The fingers of a robot's gripper are each moved by a swinging bar that a worm wheel drives. Design that bar. The datum is its pivot; x runs toward the finger.

- Pivot: fixed 6 mm steel pin, across a slot 22.2 mm wide in the gripper's body.
- Worm wheel: on the same pin, 39 mm in diameter and 12 mm wide, in the slot's middle. It has a 4 mm hole, 8 mm from its axis, and must turn with the bar.
- The worm, 21 mm thick, runs past with its axis 27 mm from the pivot.
- Finger: a tongue 8 mm thick with a 5 mm end radius, hinged on a 4 mm pin at x = 75.
- Guide bar: 8 mm high, it keeps the finger parallel. It swings in the same slot, on a fixed pin 30 mm ahead of the pivot and 14 mm nearer the worm's axis. With the jaws shut, at −4°, the two bars' centre lines are 11.7 mm apart.
- Swing: from −4° to 46°.
- Torque: 15 N m, 20 N m at peak. A grip at the finger's tip also pushes along the bar with up to 2.2 kN.
- Rain and dirt. Light, as it hangs at the end of a long arm.
- 120 a year.

Wheel and tongue both sit in the bar's middle, so it is forked at both ends. It is 22 mm wide and has 0.1 mm of play a side in the body. One slot of 12.2 mm takes the wheel, the other of 8.1 mm the finger's tongue.

A 4 mm dowel through cheeks and wheel, at x = 8, carries the torque. At the 20 N m peak that is 2,500 N in double shear, or 99 MPa.

Round the pivot the bar has 12 mm radius, which stays clear of the worm, and it narrows to 10 mm height along the finger's half, which leaves 2.7 mm to the guide bar when the jaws are shut. The peak puts 20 / 0.075 = 267 N on the finger's pin. At the end of the wheel's slot, x = 24, two cheeks of 4.9 × 11.5 mm then bend with about 63 MPa, and the 2.2 kN along the bar adds 20. That is easy for 7075-T6.

A window in the solid middle saves mass. Everything is milled from flat bar in two directions.

The part in CadQuery (millimetres):

```python
"""Drive link."""

import math
import cadquery as cq

LEAD_IN = 0.4  # chamfer on bores, spigots and shaft ends
DOWEL_GRIP = 0.02  # of an undersize reamer


def polar(radius, angle, centre=(0, 0)):
    return centre[0] + radius * math.cos(math.radians(angle)), centre[1] + radius * math.sin(math.radians(angle))


JAW_WHEEL_W = 12
JAW_FORK_W = JAW_WHEEL_W + 0.2  # the drive link's slot for its wheel
JAW_LINK_L = 75
LINK_DOWEL = 8
JAW_SLOT = 11.1

half = JAW_SLOT - 0.1

# The boss tapers along the common tangents of two circles, into the arm
angle = math.degrees(math.acos((12 - 5) / 26))
boss = (
    cq.Workplane("XY")
    .moveTo(*polar(12, angle))
    .threePointArc((-12, 0), polar(12, -angle))
    .lineTo(*polar(5, -angle, (26, 0)))
    .threePointArc((31, 0), polar(5, angle, (26, 0)))
    .close()
    .extrude(half, both=True)
)
arm = cq.Workplane("XY").center(JAW_LINK_L / 2, 0).slot2D(JAW_LINK_L + 10, 10).extrude(half, both=True)

# Forks at both ends and a window between them, all cut across the link
wheel_fork = cq.Workplane("XZ").center(2, 0).rect(44, JAW_FORK_W).extrude(15, both=True).edges("|Y").fillet(3.2)
end_fork = cq.Workplane("XZ").center(JAW_LINK_L + 3, 0).rect(24, 8.1).extrude(15, both=True).edges("|Y").fillet(3.2)
window = cq.Workplane("XZ").center(45, 0).slot2D(30, 8).extrude(15, both=True)

link = boss.union(arm).cut(wheel_fork).cut(end_fork).cut(window)

for x, d in ((0, 6.04), (LINK_DOWEL, 4 - DOWEL_GRIP), (JAW_LINK_L, 4 - DOWEL_GRIP)):
    link = (
        link.faces(">Z")
        .workplane(origin=(0, 0, 0))
        .pushPoints([(x, 0)])
        .cskHole(d, d + 2 * LEAD_IN, 90)
    )

result = link
```
